Three times a year we need a pin that carries the foot of a pedalling figure. It sticks out sideways from a rotating crank, and the figure's shoe rides on it.

- The crank is 10 mm thick brass with a reamed 6 mm hole. Its outer face is the datum. The pin may not stand out behind the crank.
- The shoe holds a PTFE-lined spherical bearing with a 6 mm bore, 6 mm wide, centred 61 mm from the datum. The pin must turn in it and slide a few millimetres.
- The hole in the shoe is blind and ends 74 mm from the datum.
- Speed is 23 rpm, about 36 minutes a day.
- Normal load is a few newtons. In a jam it is 107 N across the pin at the bearing. Near dead centre it can be more, and a bent pin is then accepted.
- The air is damp at times and the pin is in view.

The bearing allows only a 6 mm pin, so the jam load has to be met by the material. The running part begins 2 mm from the crank, and the bearing sits 59 mm further out: 107 × 59 / 20.8 mm³ = 304 MPa. Soft 303 stainless yields near 240 MPa and would bend. The pin must be turned from cold-drawn bar with a certified yield of at least 400 MPa.

The seat is 6.03 mm in diameter and 10 mm long, a press fit in the crank. An 8 mm collar, 2 mm thick, stops it at the right depth. From there the pin is 5.96 mm, which turns and slides in the bore.

It ends 70 mm from the crank. That is 6 mm past the bearing, so the shoe can wander without leaving the pin, and 4 mm short of the hole's end.

The part in OpenSCAD (millimetres):

```openscad
// Pedal pin. It turns and slides in the shoe's bearing. z = 0 is the crank's back face; the datum, its outer face, is at z = 10.

$fn = 96;

TIGHT = 0.03;  // press fit, on the shaft, at diameter 6
PLAY = 0.04;
CRANK_T = 10;
PEDAL_PIN_L = 80;

seat = 3 + TIGHT / 2;
r = 3 - PLAY / 2;

rotate_extrude()
    polygon([
        [0, 0],
        [seat - 0.4, 0],
        [seat, 0.4],
        [seat, CRANK_T],
        [4, CRANK_T],
        [4, CRANK_T + 2],
        [r, CRANK_T + 2],
        [r, PEDAL_PIN_L - 0.4],
        [r - 0.4, PEDAL_PIN_L],
        [0, PEDAL_PIN_L]
    ]);
```
